Please design the cap that closes each end of a model aircraft's landing skids. It covers the cut end of a carbon tube and takes the knock when the aircraft slides into something.

The tube is 8 mm outside and 6 mm inside, with a 0.4 mm chamfer on its outer edge. Measured from the tube's end, a foam sleeve begins 10 mm back; the cap must stop short of it. The tube's axis runs 11 mm above the ground, and only the foam should touch on flat ground.

The worst knock is 19 N along the tube. The cap sees sun, wet grass and grit. It should go on by hand and stay on in flight. Volume is 40,000 a year.

A cap that grips by its own stretch needs no glue, so I mould it in EPDM, which stands sun and wet. It is compression moulded over a core pin.

The bore is 7.76 mm, 3% under the tube, and 9 mm deep. That leaves 1 mm to the foam. A 0.4 mm chamfer at the mouth starts it over the tube. Outside it is 9.8 mm, which gives a wall of about 1 mm, thin enough to stretch by hand, and keeps it 6 mm off flat ground.

The closed end is 2 mm thick. A 19 N knock lands on the tube's chamfered end ring, about 12 mm², so the rubber there sees 1.5 MPa. A 3 mm radius round the end lets it ride over grass instead of digging in.

The part in build123d (millimetres):

```python
"""Skid cap."""

from build123d import *

LEAD_IN = 0.4
HUNG = (Align.CENTER, Align.CENTER, Align.MAX)
SKID_D = 8
RUBBER_GRIP = 0.03
CAP_D, CAP_L, CAP_END = 9.8, 11, 2
tube_d = SKID_D

with BuildPart() as cap:
    with Locations((0, 0, CAP_END)):
        Cylinder(CAP_D / 2, CAP_L, align=HUNG)
    fillet(cap.edges().group_by(Axis.Z)[-1], 3)
    Cylinder(tube_d * (1 - RUBBER_GRIP) / 2, CAP_L, align=HUNG, mode=Mode.SUBTRACT)
    chamfer(cap.edges().group_by(Axis.Z)[0].sort_by(SortBy.RADIUS)[0], LEAD_IN)

result = cap.part
```
